Each wound stator tooth of a servo motor needs an insulator on both ends of its steel stack, the same piece twice, so 480,000 a year. Measured from the motor's axis, the tooth is 10 mm wide between 37.3 and 52 mm, with a 3 mm locating hole in the yoke at 55.5; slot liners 0.5 mm thick lie on its sides, on the yoke next to them and on the slot side of the tooth's wider tip, and stand 2 mm past the stack, and 1.5 mm enamelled wire is wound over all of it under tension in three layers, 1.55 mm apart. At one end the wire's start (38.3 mm out, 6.3 to one side) and finish (50.7 out, 9.4 to the other side) must stand still for a circuit board that lies 13.5 mm off the stack and has a 2.4 mm hole at 54.6 out, 7.5 to the finish side; teeth follow every 30 degrees, and the part later sees 120 °C in an oven.

It must insulate, guide the wire and carry the board, all in one piece made 480,000 times, so I mould it in flame-retardant PBT with 30 % glass, which takes the oven.

- A half-round saddle, 9.7 wide, stands between the two liners. Its crest is 7.5 above the stack, so the first layer runs off the liners onto it without a step. It is hollow, with a 1.8 wall.
- Two cheeks, 2 thick and 13.5 high, keep the layers in. The outer one is 25 wide, which fits the 30 degree pitch.
- A tapered peg, at most 2.76 across, enters the 3 mm hole in the yoke.
- Two forks with 1.6 slots hold the wire's start and finish where the board needs them.
- A pillar supports the board at 13.5, and its 2.3 peg centres it.
- The mould's lower half reaches up under the forks, so two plain halves without slides are enough.

The part in build123d (millimetres):

```python
"""Tooth insulator. It stands between the ends of the two liners. Its forks hold the coil's ends in place for the connection board, and its pillar carries that board."""

import math
from build123d import *

DRAFT = 1.5
LEAD = 0.5  # lead-in chamfer
TEETH = 12
YOKE_Y = 52
TOOTH_W = 10
TIP_ROOT_Y = 37.3
PEG_D = 3
PEG_Y = 55.5
PEG_L = 2.5
LINER_T = 0.5
LINER_OVER = 2
SADDLE_T, CHEEK_H, CHEEK_T, CHEEK_W, PLINTH_T, PLINTH_W = 1.8, 13.5, 2, 25, 1.5, 15
FORK_T, FORK_SLOT, FORK_PRONG, FORK_REACH = 2, 1.6, 1, 0.6  # the forks that hold a coil's two ends
PILLAR = (-7.5, 54.6)
PILLAR_D = 3.6
BOARD_PEG_D = 2.3
BOARD_PEG_L = 3.2
ENAMELLED_D = 1.5
WIRE_PITCH = 1.55
ROWS = 9
BOARD_T = 1.6
LEAD_PROUD = 0.7


def lean(height, angle=DRAFT):
    return height * math.tan(math.radians(angle))


UP = (Align.CENTER, Align.CENTER, Align.MIN)
DOWN = (Align.CENTER, Align.CENTER, Align.MAX)


def outline(points, plane=Plane.XY):
    """A closed outline through points; a third number rounds that corner."""
    with BuildSketch() as flat:
        with BuildLine():
            Polyline(*[p[:2] for p in points], close=True)
        make_face()
        for x, y, radius in (p for p in points if len(p) > 2):
            fillet(flat.vertices().sort_by_distance((x, y, 0))[0], radius)
    return plane * flat.sketch


def section(points):
    """Half the section of a round piece, through (radius, z) points."""
    return outline(points, Plane.XZ)


HALF_PITCH = 180 / TEETH
WOUND_HALF, WOUND_Y = TOOTH_W / 2 + LINER_T, YOKE_Y - LINER_T  # what the first layer and the last row lie on
SADDLE_HALF, CHEEK_Y, INNER_CHEEK_Y = TOOTH_W / 2 - 0.15, YOKE_Y + 0.15, TIP_ROOT_Y + 0.2
SADDLE_RISE = LINER_OVER + WOUND_HALF - SADDLE_HALF


def fork_outlines():
    """In plan, the fork on the inner cheek for a coil's start and the one on the outer cheek for its finish."""
    start, finish, half = winding()[0], winding()[-1], FORK_SLOT / 2 + FORK_PRONG
    back, tip = INNER_CHEEK_Y - CHEEK_T, start.Y + FORK_REACH
    inner = [(start.X - half, back), (start.X + half - lean(tip - back, HALF_PITCH), back), (start.X + half, tip), (start.X - half, tip)]
    back, tip = CHEEK_Y + 0.25, finish.Y - FORK_REACH
    return outline(inner), outline([(finish.X - half, tip), (finish.X + half, tip), (finish.X + half, back), (finish.X - half, back)])


def fork_cores():
    """The room under the two forks, which the mould's lower half takes."""
    with BuildPart() as cores:
        for fork in fork_outlines():
            extrude(Pos(0, 0, CHEEK_H - FORK_T) * fork, CHEEK_H - FORK_T, dir=(0, 0, -1), taper=-1)
    return cores.part


def board_peg():
    """Its point enters the board before the wires do."""
    radius, shank = BOARD_PEG_D / 2, CHEEK_H + BOARD_T + LEAD_PROUD
    with BuildPart() as peg:
        revolve(section([(0, CHEEK_H), (radius, CHEEK_H), (radius - 0.04, shank), (radius - LEAD, CHEEK_H + BOARD_PEG_L), (0, CHEEK_H + BOARD_PEG_L)]), Axis.Z)
    return peg.part


def winding():
    """Where the wire runs along the tooth, forward on +X and back on -X: 23 turns in three layers, from the tip; the last layer lies where the slot is wide."""
    gap, last = ENAMELLED_D / 2 + 0.02, ROWS - 1
    leg = lambda way, layer, row: Vector(way * (WOUND_HALF + gap + layer * WIRE_PITCH), WOUND_Y - gap - (last - row) * WIRE_PITCH)
    turns = [(0, 0, row) for row in range(last)] + [(0, 1, last)]
    turns += [(1, 1, row) for row in range(last - 1, 1, -1)] + [(1, 2, 1)]
    turns += [(2, 2, row) for row in range(2, ROWS)]
    return [place for forward, back, row in turns for place in (leg(1, forward, row), leg(-1, back, row))]


near, far, hollow = INNER_CHEEK_Y, CHEEK_Y, SADDLE_HALF - SADDLE_T
saddle = [(0, near - 1), (SADDLE_HALF, near - 1), (SADDLE_HALF, far + 1), (0, far + 1), (0, far), (hollow, far - 0.3), (hollow, near + 0.3), (0, near)]
with BuildPart() as insulator:
    with BuildSketch():
        with Locations((0, (near + far) / 2)):
            Rectangle(2 * SADDLE_HALF, far - near + 2)
            Rectangle(2 * hollow, far - near, mode=Mode.SUBTRACT)
    extrude(amount=SADDLE_RISE)
    revolve(outline(saddle, Plane.XY.offset(SADDLE_RISE)), Axis((0, 0, SADDLE_RISE), (0, -1, 0)), 180)
    with BuildSketch():
        with Locations((0, CHEEK_Y + CHEEK_T / 2)):
            RectangleRounded(CHEEK_W, CHEEK_T, 0.5)
        with Locations((0, INNER_CHEEK_Y - CHEEK_T / 2)):
            RectangleRounded(2 * SADDLE_HALF, CHEEK_T, 0.5)
    extrude(amount=CHEEK_H, taper=1)
    with BuildSketch():
        with Locations((0, PEG_Y - 0.3)):
            RectangleRounded(PLINTH_W, 5, 1)
    extrude(amount=PLINTH_T, taper=1)
    with Locations((0, PEG_Y)):
        Cone(PEG_D / 2 - 0.2, PEG_D / 2 - 0.12, PEG_L, align=DOWN)
    with Locations(PILLAR):
        Cone(PILLAR_D / 2, PILLAR_D / 2 - lean(CHEEK_H, 1), CHEEK_H, align=UP)
        add(board_peg())
    add(fork_cores(), mode=Mode.SUBTRACT)
    with BuildSketch(Plane.XY.offset(CHEEK_H)):
        add(fork_outlines())
        for end, way in ((winding()[0], 1), (winding()[-1], -1)):
            with Locations((end.X, end.Y + way * FORK_SLOT / 2)):
                SlotCenterToCenter(FORK_SLOT, FORK_SLOT, rotation=90, mode=Mode.SUBTRACT)
    extrude(amount=-FORK_T)

result = insulator.part
```
